- Job: closes the gap under the cable door of a floor-standing switchgear cubicle 550 wide, and hides the openings through which its floor bolts are reached.
- Datum: the cubicle's front left corner on the floor; x right, y back, z up.
- Side neighbours: two upright box-tube feet, 19.05 wide, with centres at x 12 and 538. They stand on the floor, reach z 54, and lie between y -15.9 and 0. The rail is joined to both and comes off with them.
- Behind, at y 0: spanner openings at x 26 to 126 and 424 to 524, up to z 42.
- Above: a hinge lug with its underside at z 55.2.
- Load: a kick now and then; the feet carry the rail.
- Indoors, damp floor, uneven by a few millimetres.
- 500 a year.

The rail only has to cover and survive a boot, so it is a shallow channel of 1.9 mm sheet steel, laser-cut and folded twice, then powder-coated after welding to its feet.

It spans exactly from foot to foot, 507 mm, so its ends can be welded to the tubes. It starts 4 mm above the floor, so that an uneven floor touches the feet and not the rail. Its top at 54 passes 1.2 mm under the hinge lug and covers the spanner openings, which end at 42.

The two flanges are 13 deep. They stiffen the long face against a kick and reach back to the cubicle's front, so no raw edge shows. The face then lies 2.9 mm behind the front of the feet. There are no holes: the feet take the screws.

CAD program (CadQuery, mm):

```python
"""Plinth rail."""

import cadquery as cq

T = 1.9  # 2 mm sheet
WIDTH = 550
LIP_HOLE = 12
PLINTH_DEPTH = 13
PLINTH_Z = 4
PLINTH_TOP = 54
FOOT_W = 19.05

bend = 2 * T  # outer radius; the inner radius is T
end = LIP_HOLE + FOOT_W / 2

# The C section of the bent sheet, open to the back, runs along the width.
rail = (
    cq.Workplane("YZ", origin=(end, 0, 0))
    .moveTo(0, PLINTH_Z)
    .lineTo(-PLINTH_DEPTH + bend, PLINTH_Z)
    .tangentArcPoint((-PLINTH_DEPTH, PLINTH_Z + bend), relative=False)
    .lineTo(-PLINTH_DEPTH, PLINTH_TOP - bend)
    .tangentArcPoint((-PLINTH_DEPTH + bend, PLINTH_TOP), relative=False)
    .lineTo(0, PLINTH_TOP)
    .lineTo(0, PLINTH_TOP - T)
    .lineTo(-PLINTH_DEPTH + bend, PLINTH_TOP - T)
    .tangentArcPoint((-PLINTH_DEPTH + T, PLINTH_TOP - bend), relative=False)
    .lineTo(-PLINTH_DEPTH + T, PLINTH_Z + bend)
    .tangentArcPoint((-PLINTH_DEPTH + bend, PLINTH_Z + T), relative=False)
    .lineTo(0, PLINTH_Z + T)
    .close()
    .extrude(WIDTH - 2 * end)
)

result = rail
```
